A swing arm carries a machine's control console. This part is its straight, level length between the block at the wall pivot and the block at the outer end. 120 a year.

The two blocks' shoulders face each other, 148 mm apart. From each shoulder a square plug, 53.9 mm across with 7 mm corner radii, reaches 45 mm towards the other. Each plug has two M6 threads in its rear side, 22.5 mm from the shoulder and 18 mm above and below the centre line. The blocks are 64 mm wide and 66 mm high, and the part shouldn't stand out beyond them. A groove 20 mm wide and 1 mm deep runs along both sides of the blocks at mid-height, and should carry on.

Console cables run through the plugs' 28 mm bores. With somebody's hands on the keyboard, the bending moment at the wall end is 110 N m. The part shows, in a workshop with coolant mist.

Cables inside and a plug at each end call for a tube. Standard 60 x 60 x 4 box section in S235 sits just inside the blocks' outline, and costs little more than a saw cut to 148 mm.

As rolled, its inside is too tight and too rough for the plugs. Both ends are therefore milled out to 54 mm square, 46 mm deep, which leaves a 3 mm wall, 0.1 mm of play and 1 mm beyond the plug's end. Between them the wall stays 4 mm, less the grooves.

Two 6.6 mm holes at each end take the M6 screws. They are in the rear wall only, so the screws draw each plug against that wall and take out the play from front to rear. Up and down the 0.1 mm stays, and the console's weight takes it up: the part tilts on the inner plug by at most 0.1 mm in 45 mm, which lowers its outer end by about 0.3 mm.

The grooves are milled along both sides at mid-height, where bending stress is least. In the milled-out end, less grooves and holes, the section modulus is about 11,200 mm³, so 110 N m gives 10 MPa.

Powder coat protects it and matches the painted blocks. At 0.06 to 0.1 mm on each face it would fill the plugs' 0.1 mm of play, so both milled-out ends are masked for coating, and greased against rust when the plugs go in.

CAD program (FreeCAD, mm):

```python
"""Arm link. x runs outward from the wall pivot's axis, y to the rear, and z up from the blocks' underside; the shoulders are at LINK_ENDS."""

import FreeCAD as App
import Part
from FreeCAD import Vector

CLEAR = {3: 3.4, 4: 4.5, 5: 5.5, 6: 6.6, 8: 9, 12: 13.5, 16: 17.5}
ARM_HEIGHT = 66
LINK_ENDS = (92, 240)
LINK = (60, 60)
ARM_WALL = 4
ARM_RADIUS = 8
FLUTE = (20, 1)
SOCKET_WALL, SOCKET_RADIUS = 3, 6.5  # the tubes' ends are milled out to fit the spigots
SPIGOT = 45
SPIGOT_SCREWS = 36
LEFT = Vector(-1, 0, 0)
RIGHT = Vector(1, 0, 0)
BACK = Vector(0, 1, 0)
BOTH = (-1, 1)


def holes(points, way, d, depth):
    """Holes into the face that looks along way."""
    return [Part.makeCylinder(d / 2, depth, p, way * -1) for p in points]


def rounded_bar(size, radius, length, x):
    """Along the arm's centre line, from x outward."""
    width, height = size
    bar = Part.makeBox(length, width, height, Vector(x, -width / 2, (ARM_HEIGHT - height) / 2))
    return bar.makeFillet(radius, [e for e in bar.Edges if e.BoundBox.XLength > length / 2])


def box_tube(size, wall, radius, length, x):
    outside = rounded_bar(size, radius, length, x)
    inside = rounded_bar([side - 2 * wall for side in size], radius - wall, length, x)
    return outside.cut(inside)


def socket(x, way, tube):
    """Takes a spigot."""
    depth = SPIGOT + 1
    return rounded_bar([side - 2 * SOCKET_WALL for side in tube], SOCKET_RADIUS, depth, min(x, x + way.x * depth))


def flutes(width, line):
    """On both sides of a piece of the arm, along a line of (x, z)."""
    (x1, z), (x2, _) = line
    return [
        Part.makeBox(x2 - x1, FLUTE[1], FLUTE[0], Vector(x1, y, z - FLUTE[0] / 2))
        for y in (-width / 2, width / 2 - FLUTE[1])
    ]


LINK_FLUTE = [(x, ARM_HEIGHT / 2) for x in LINK_ENDS]


def link_screws(x, y):
    return [Vector(x, y, (ARM_HEIGHT + k * SPIGOT_SCREWS) / 2) for k in BOTH]


start, end = LINK_ENDS
link = box_tube(LINK, ARM_WALL, ARM_RADIUS, end - start, start)
for x, way in zip(LINK_ENDS, (RIGHT, LEFT)):
    link = link.cut(socket(x, way, LINK))
for flute in flutes(LINK[0], LINK_FLUTE):
    link = link.cut(flute)
screws = link_screws(start + SPIGOT / 2, LINK[0] / 2) + link_screws(end - SPIGOT / 2, LINK[0] / 2)
for hole in holes(screws, BACK, CLEAR[6], SOCKET_WALL):
    link = link.cut(hole)

result = link
Part.show(result)
```
